A welding turntable needs a deck under its slewing ring. Datum: table axis and deck underside; x right, y rearward.

- Two upright plates carry it, 614 mm apart inside, 630 mm long in x.
- Slewing ring: bore 458, fixed face at height 28.1, flat within 0.2; 14 M16 screws from below on a 494 circle. Its turning gear starts at height 35.1.
- Drive plate, 210 x 240, under (390, 119): four M16 screws at 150 x 180. It shifts 4 mm each way in x, with a 127 mm tube rising into the deck under the pinion. Jack lugs behind it reach x = 535.
- Four brush insulators, 57 mm necks, radius 150, at 0, -60, -120 and -180°; three M6 each on an 80 circle.
- Grease hose at (0, 170); its clip hangs under the deck on one M6 at (18, 215).
- Guard: six M8 at (-350, ±200), (-200, ±350), (270, ±350). Its hatch cover starts 382 mm out at -18°.
- Load: 200 kN through the ring, from 20 t on the table and 0.4 t of table.
- 60 yearly.

The ring needs a true seat on a welded frame, and that sets the order of work. The deck is flame-cut from 31.75 mm S235, and its underside is milled and tapped. After welding and stress relief the seat is cut from above, so weld distortion doesn't reach the ring.

The seat is 3.6 mm deep. It leaves a 457.8 mm spigot that centres the ring's 458 mm bore. The deck's top stays 3.4 mm under the turning gear.

A nose runs out to x = 535 for the drive and its jack lugs. Beside it the edge slants, 6 mm clear of the hatch cover. The drive's pad is 226 x 248 mm and 1 mm deep, larger than the drive plate by more than its travel. The 137 mm hole leaves 5 mm round the tube, for 4 mm of shift.

Brush holes are 58 mm, and so is the hose's. The centre has a 140 mm opening.

The model, in CadQuery:

```python
"""Deck."""

import math
import cadquery as cq

EDGE = 0.5
PLATE_T = 15.88
SIDE_H = 542
DECK_W, DECK_T, DECK_CLIP, DECK_OPENING = 760, 31.75, 50, 140
DECK_END, NOSE_X, NOSE_Y, NOSE_CLIP = 330, 535, (-20, 258), 30
DECK_Z = PLATE_T + SIDE_H
TABLE_Z = 685
HUB_T = 43
FLOOR_R = 476
M6_THREAD, M6_DRILL = 14, 18  # blind holes
RING_BOLTS = 14
INNER_CIRCLE = 494
RING_BORE = 458
RING_H = 56
RACE_D = 560
SEAT_Z = TABLE_Z - HUB_T - RING_H
SEAT_D = RACE_D
SPIGOT_D = RING_BORE - 0.2
MODULE = 6
RING_TEETH = 119
PINION_TEETH = 17
CENTRES, PINION_ANGLE = MODULE * (RING_TEETH + PINION_TEETH) / 2, 17
PINION_X = CENTRES * math.cos(math.radians(PINION_ANGLE))
PINION_Y = CENTRES * math.sin(math.radians(PINION_ANGLE))
DRIVE_L = 210
DRIVE_W = 240
DRIVE_HOLES = (150, 180)
DRIVE_SLIDE = 4
PAD_DEPTH = 1
PAD_L, PAD_W, PAD_R = DRIVE_L + 4 * DRIVE_SLIDE, DRIVE_W + 2 * DRIVE_SLIDE, 22
TUBE_CLEAR = 137
GUARD_CLEAR = 10
HATCH_AT = FLOOR_R
HATCH_ANGLE = -18
HATCH_COVER = (188, 200)
HATCH_CLEAR = 6
GUARD_HOLES = [(x, side * y) for x, y in ((-350, 200), (-200, 350), (270, 350)) for side in (-1, 1)]
TRACK_R = 150
HOLDER_CLEAR = 58
BRUSH_COUNT, BRUSH_STEP = 4, -60
INSULATOR_CIRCLE = 80
HOSE_HOLE_Y = 170
HOSE_CLIP_Y = 215
CLIP_THREAD, CLIP_DRILL = 12, 16
CLIP_REACH = 18
CLEARANCE = {4: 4.5, 6: 6.6, 8: 9, 10: 12, 12: 13.5, 16: 17.5}


def polar(radius, angle):
    return radius * math.cos(math.radians(angle)), radius * math.sin(math.radians(angle))


def bolt_circle(diameter, count, start=0):
    return [polar(diameter / 2, start + k * 360 / count) for k in range(count)]


def corners(pitches, centre=(0, 0)):
    return [(centre[0] + i * pitches[0] / 2, centre[1] + j * pitches[1] / 2) for i in (-1, 1) for j in (-1, 1)]


PINION_AT = (PINION_X, PINION_Y)
INNER_HOLES = bolt_circle(INNER_CIRCLE, RING_BOLTS)
DRIVE_BOLTS = corners(DRIVE_HOLES, PINION_AT)
BRUSHES = [polar(TRACK_R, k * BRUSH_STEP) for k in range(BRUSH_COUNT)]
INSULATOR_HOLES = bolt_circle(INSULATOR_CIRCLE, 3, 30)
INSULATOR_SCREWS = [(x + u, y + v) for x, y in BRUSHES for u, v in INSULATOR_HOLES]
SEAT_SECTION = [(SPIGOT_D / 2 - EDGE, DECK_T), (SPIGOT_D / 2, DECK_T - EDGE), (SPIGOT_D / 2, SEAT_Z - DECK_Z),
                (SEAT_D / 2, SEAT_Z - DECK_Z), (SEAT_D / 2, DECK_T)]
HOSE_CLIP_SCREW = (CLIP_REACH, HOSE_CLIP_Y)

edge, slant = HATCH_AT - HATCH_COVER[0] / 2 - HATCH_CLEAR, math.radians(HATCH_ANGLE)  # the edge that clears the guard's hatch
side, front, rear = DECK_W / 2, *NOSE_Y
piece = (
    cq.Workplane("XY")
    .polyline([(-side, -side), (DECK_END, -side), (DECK_END, (edge - DECK_END * math.cos(slant)) / math.sin(slant)),
               ((edge - front * math.sin(slant)) / math.cos(slant), front), (NOSE_X, front), (NOSE_X, rear), (DECK_END + DECK_CLIP, rear),
               (DECK_END, rear + DECK_CLIP), (DECK_END, side), (-side, side)])
    .close()
    .extrude(DECK_T)
    .edges("|Z").edges("<X").chamfer(DECK_CLIP)
    .edges("|Z").edges(">X").chamfer(NOSE_CLIP)
)

# turned seat and spigot for the slewing ring
seat = cq.Workplane("XZ").polyline(SEAT_SECTION).close().revolve(360, (0, 0, 0), (0, 1, 0))
piece = piece.cut(seat)

# milled pad for the drive plate
pad = cq.Workplane("XY").center(*PINION_AT).rect(PAD_L, PAD_W).extrude(PAD_DEPTH).edges("|Z").fillet(PAD_R)
piece = piece.cut(pad)

for diameter, depth, places in (
    (DECK_OPENING, DECK_T, [(0, 0)]),
    (TUBE_CLEAR, DECK_T, [PINION_AT]),
    (HOLDER_CLEAR, DECK_T, [*BRUSHES, (0, HOSE_HOLE_Y)]),
    (CLEARANCE[16], DECK_T, INNER_HOLES),
    (16, DECK_T, DRIVE_BOLTS),
    (GUARD_CLEAR, DECK_T, GUARD_HOLES),
    (6, M6_THREAD, INSULATOR_SCREWS),
    (5, M6_DRILL, INSULATOR_SCREWS),
    (6, CLIP_THREAD, [HOSE_CLIP_SCREW]),  # M6
    (5, CLIP_DRILL, [HOSE_CLIP_SCREW]),
):
    piece = piece.cut(cq.Workplane("XY").pushPoints(places).circle(diameter / 2).extrude(depth))

result = piece
```
